- Holds a pilot burner just below and in front of a gas heater's main burner, so that the pilot's flame can light it.
- Datum: x from the main burner's centre; y forward from the rear face of its flange; z from the flange's lower row of 3 mm rivets (mm).
- Two of those rivets, at x = ±24, may also take this part. The flange ends at z = -7.
- A 22 mm tube on the centre plane stands 3.2 behind the flange face.
- The pilot's foot is a flat plate, 60 × 16, with two 4.5 holes 48 apart. Its centre is at x = -4, y = 27.3, and its top face at z = -20.
- Three stems, each 5 in diameter, rise from the foot at its centre and 10 either side.
- Load: the pilot's 55 g and a 6 mm gas pipe from below.
- Radiant heat and some moisture. 100,000 a year.

The pilot belongs in front of the flange and its fixing is behind, so the bracket is an angle: a leg on the flange's rear face, and a shelf that runs forward underneath. I stamp it from 1.2 mm galvanised steel in a progressive die, with one bend. The zinc copes with the moisture and saves a coating step.

The leg has two 3.1 mm holes and shares the burner's own rivets, so it needs no fasteners there. At 1.2 mm it leaves 2 mm to the tube behind.

The shelf's underside is at z = -20, where the pilot's foot lies against it. It is 70 mm wide, which covers the 60 mm foot even though that sits 4 mm off centre. One 32 × 11 mm slot passes all three stems. Two 2.7 mm holes take 3.5 mm tapping screws from below, so the pilot can be replaced without opening the burner.

The part in OpenSCAD (millimetres):

```openscad
// Pilot bracket, placed as in the heater: y runs to the rear, the flange's rear face is at y = -44.7 and its lower row of rivets at z = 235.

$fn = 96;

T_PANEL = 0.6;
T_FRAME = 1.2;
PILOT_HOLE = 2.7;
BURNER_Z = 328;
PLAQUE = [77.5, 136, 13];
PLAQUE_Y = -60;
SQUEEZED = 1.7;
JOINT_Y = PLAQUE_Y + PLAQUE[2] + SQUEEZED;  // the joint between the two 0.6 mm sheets of the burner's flange
BURNER_RIVET = [24, 93];
BURNER_RIVET_HOLE = 3.1;
PILOT = [-4, -72];
PILOT_Z = 215;
PILOT_SCREW = 24;

PILOT_RIVETS = [for (s = [-1, 1]) [s * BURNER_RIVET[0], -BURNER_RIVET[1]]];

y = JOINT_Y + T_PANEL + T_FRAME / 2;
z = PILOT_Z + T_FRAME / 2;
top = BURNER_Z - BURNER_RIVET[1] + 8;
front = PILOT[1] - 11;
t = T_FRAME / 2;
bend = 1;
eps = 0.1;

// Quarter of a circle about the bend's axis, from the flat leg to the upright one
function bend_arc(r) = [
    for (i = [0 : $fn / 4])
        let (a = -90 + i * 360 / $fn)
        [y - t - bend + r * cos(a), z + t + bend + r * sin(a)]
];

// The bent sheet, with inside radius 1
module bracket() {
    inside = bend_arc(bend);
    rotate([90, 0, 90])
        linear_extrude(70, center = true)
            polygon(concat(
                [[front, z - t]],
                bend_arc(bend + T_FRAME),
                [[y + t, top], [y - t, top]],
                [for (i = [len(inside) - 1 : -1 : 0]) inside[i]],
                [[front, z + t]]
            ));
}

// Rivet holes in the upright leg
module rivets() {
    for (p = PILOT_RIVETS)
        translate([p[0], y, BURNER_Z + p[1]])
            rotate([90, 0, 0])
                cylinder(h = T_FRAME + 2 * eps, d = BURNER_RIVET_HOLE, center = true);
}

// Pilot slot and its screw holes in the flat leg
module pilot() {
    translate([PILOT[0], PILOT[1], PILOT_Z - eps])
        linear_extrude(T_FRAME + 2 * eps) {
            hull()
                for (s = [-1, 1])
                    translate([s * (32 - 11) / 2, 0])
                        circle(d = 11);
            for (s = [-1, 1])
                translate([s * PILOT_SCREW, 0])
                    circle(d = PILOT_HOLE);
        }
}

difference() {
    bracket();
    rivets();
    pilot();
}
```
